This basket catches the dirt in a pool cleaner and lifts out upward by hand. Datum: machine centre, z from the floor.

- It seats at z = 36 on a 19 x 106 opening (corner radius 5) centred at (77, -66). The opening is 2.5 deep, and the intake nozzle below it rises to z = 33.2. Water enters there, up to 9.5 m³/h, and must leave through the long sides.
- Guide ribs leave its foot x 58.6 to 93.6 and y down to -125.4. Above, the hatch is x 54.5 to 127 and y ±128.5.
- A key rib, 2.2 wide at x = 76, runs outward from y = 107 and stands to z = 56. A reversed basket must not seat.
- A snap-on cover closes the rim at z = 150. On each end wall, at x = 82, it has two hooks, 32 mm over both, that catch upward at z = 128, and a 20 mm button between them.
- Filter cloth is polypropylene, 0.5 mm, in sheets of 236 x 100.
- A 1.5 mm rubber flap over the inlet buttons onto five pegs at 22 mm pitch, through 3 mm holes.

It must hold 1 litre. 40,000 a year.

Cloth and frame should be one piece, with no seam for grit to pass. The frame is therefore glass-filled polypropylene, moulded onto the polypropylene cloth so that the two fuse.

The foot is 34 x 250 mm. The outer wall leans out 15 degrees, so the basket widens to about 66 mm at the rim, still passes the hatch, and holds about 1.2 litres. The lean also frees the core and lets dirt fall out.

Walls are 2.5 mm. Each long wall has six windows of about 32 x 92 mm, together some 350 cm² of cloth, so the water passes it at only 0.0026 / 0.035 = 0.07 m/s.

Under the floor a short spigot enters the opening with 0.3 mm of play a side and a 35 degree lead. A groove clears the key. Turned round, the floor lands on that key and the basket stands 20 mm high at that end.

The end walls are notched to the rim for the buttons and wider below, where the hooks catch.

The five flap pegs have a barb only on the two sides that face along the row, 1.8 mm wide. It stands out 0.22 mm, 12% of the peg's radius, and a solid peg of glass-filled polypropylene strips over only 1 or 2%, so a barb all round wouldn't leave the mould. Under each barb a 1.5 x 2 mm hole goes through the floor, for a mould pin that shapes its underside. The flap covers these holes.

The part in CadQuery (millimetres):

```python
"""Filter basket."""

import math
import cadquery as cq

DRAFT = 0.6
PLAY = 0.3
PEG_D = 3.6
FLAP_T = 1.5
INLET_Y = -66
COLLAR_Z = 36
THROAT_X = 77
THROAT_W = 19
THROAT_L = 106
BASKET_IN = 59
BASKET_OUT = 93
BASKET_TOP = 150
BASKET_Y = 125
BASKET_SLOPE = 15
BASKET_WALL = 2.5
KEY_X = (BASKET_IN + BASKET_OUT) / 2
KEY_Y = 107
KEY_W = 18
HORN_Z = COLLAR_Z + 20
MESH_L, MESH_H, MESH_T, MESH_AT = 236, 100, 0.5, 56
FLAP_PEGS = [(22 * k, 11) for k in range(-2, 3)]


def tan(angle):
    return math.tan(math.radians(angle))


def both(points):
    """Half a symmetric line that ends on x = 0, with its other half."""
    return [*points, *[(-x, z) for x, z in points[::-1] if x]]


def slab(x0, x1, y0, y1, z0, z1, r=0, draft=DRAFT):
    """A block of that outline at z0, which narrows toward z1."""
    face = cq.Sketch().rect(x1 - x0, y1 - y0)
    if r:
        face = face.vertices().fillet(r)
    return (
        cq.Workplane("XY", origin=((x0 + x1) / 2, (y0 + y1) / 2, z0))
        .placeSketch(face)
        .extrude(z1 - z0, taper=draft)
    )


def barbed_peg(z):
    """A rubber flap is buttoned onto it. It stands through the floor at z, and has a barb on two sides, which mould pins shape from below."""
    r, neck = PEG_D / 2, z + FLAP_T
    stud = (
        cq.Workplane("XZ")
        .polyline([(0, z - BASKET_WALL), (r - 0.1, z - BASKET_WALL), (r, z), (r, neck + 0.8), (r - 0.6, neck + 2.5), (0, neck + 2.5)])
        .close()
        .revolve(360, (0, 0, 0), (0, 1, 0))
    )
    barbs = (
        cq.Workplane("XZ")
        .polyline(both([(r + 0.22, neck), (r + 0.22, neck + 0.8), (r - 1, neck + 2)]))
        .close()
        .extrude(0.9, both=True)
    )
    return stud.union(barbs)


def throat(grow, z0, z1, draft=DRAFT):
    return slab(THROAT_X - THROAT_W / 2 - grow, THROAT_X + THROAT_W / 2 + grow, INLET_Y - THROAT_L / 2 - grow, INLET_Y + THROAT_L / 2 + grow, z0, z1, 5 + grow, draft)


def basket_plan(z, inset):
    up = z - COLLAR_Z
    y = BASKET_Y + up * tan(DRAFT) - inset
    x0 = BASKET_IN - up * tan(DRAFT) + inset
    x1 = BASKET_OUT + up * tan(BASKET_SLOPE) - inset / math.cos(math.radians(BASKET_SLOPE))
    plan = cq.Sketch().rect(x1 - x0, 2 * y).vertices().fillet(5 - inset)
    return plan.moved(cq.Location((x0 + x1) / 2, 0, z))


def basket_wall(k):
    """The inner face of the basket's upright or sloping wall at its windows: X along the basket, Y up, Z out."""
    way, lean = ((-1, DRAFT), (1, BASKET_SLOPE))[k]
    foot = (BASKET_IN, BASKET_OUT)[k] - way * BASKET_WALL / math.cos(math.radians(lean))
    return (
        cq.Location((foot, 0, COLLAR_Z))
        * cq.Location((0, 0, 0), (0, 1, 0), way * lean)
        * cq.Location(cq.Plane((0, 0, MESH_AT), (0, way, 0), (way, 0, 0)))
    )


FLOOR_Z = COLLAR_Z + BASKET_WALL
SNAP_X, SNAP_Z, SNAP_FOOT, BUTTON_W, HOOK_W = 82, BASKET_TOP - 22, BASKET_TOP - 33, 20, 32  # off the middle, so that the cover goes on one way only
HOOK_Y = BASKET_Y + (SNAP_Z - COLLAR_Z) * tan(DRAFT) - BASKET_WALL - 0.1


def key_groove(grow):
    return slab(KEY_X - KEY_W / 2 - grow, KEY_X + KEY_W / 2 + grow, KEY_Y - grow, BASKET_Y + (-1 if grow else 5), COLLAR_Z, HORN_Z + 1 + grow, draft=1)


def latch_notch(depth=10):
    """Open to the rim for a finger on the cover's button, and wider below, where the hooks catch."""
    w, hooks = BUTTON_W / 2 + 1, HOOK_W / 2 + 0.5
    half = [(w, BASKET_TOP + 1), (w, SNAP_Z), (hooks, SNAP_Z), (hooks, SNAP_FOOT)]
    return (
        cq.Workplane("XZ", origin=(SNAP_X, -(HOOK_Y - 1), 0))
        .polyline(both(half))
        .close()
        .extrude(depth)
    )


def make_filter_fabric():
    return (
        cq.Workplane("XY")
        .box(MESH_L, MESH_H, MESH_T, centered=(True, True, False))
        .edges("|Z")
        .fillet(3)
    )


basket = cq.Workplane("XY").placeSketch(basket_plan(COLLAR_Z, 0), basket_plan(BASKET_TOP, 0)).loft(ruled=True)
inside = cq.Workplane("XY").placeSketch(basket_plan(FLOOR_Z, BASKET_WALL), basket_plan(BASKET_TOP, BASKET_WALL)).loft(ruled=True)
basket = (
    basket.cut(inside)
    .union(key_groove(BASKET_WALL))
    .cut(key_groove(0))
    .union(throat(-PLAY, COLLAR_Z, COLLAR_Z - 1.2))
    .union(throat(-PLAY - 0.02, COLLAR_Z - 1.2, COLLAR_Z - 2.4, 35))
    .cut(throat(-2.3, FLOOR_Z, COLLAR_Z - 3))
)

peg_slot = slab(-PEG_D / 2 - 1.5, PEG_D / 2 + 1.5, -1, 1, COLLAR_Z, FLOOR_Z)
peg = barbed_peg(FLOOR_Z)
for along, across in FLAP_PEGS:
    at = cq.Location((THROAT_X - across, INLET_Y + along, 0), (0, 0, 1), 90)
    basket = basket.cut(peg_slot.val().moved(at))  # the peg parts it into two holes, for the mould pins under its barbs
    basket = basket.union(cq.Workplane(obj=peg.val().moved(at)))

for k in (0, 1):
    wall = basket_wall(k)
    for i in range(6):
        x = 39 * (i - 2.5)
        window = slab(x - 16.3, x + 16.3, 4 - MESH_H / 2, MESH_H / 2 - 4, BASKET_WALL + 0.5, -0.5, 3, 3)
        basket = basket.cut(window.val().moved(wall))
    basket = basket.cut(make_filter_fabric().val().moved(wall))  # the frame is moulded onto the fabric

notch = latch_notch()
basket = basket.cut(notch).cut(notch.mirror("XZ"))

result = basket
```
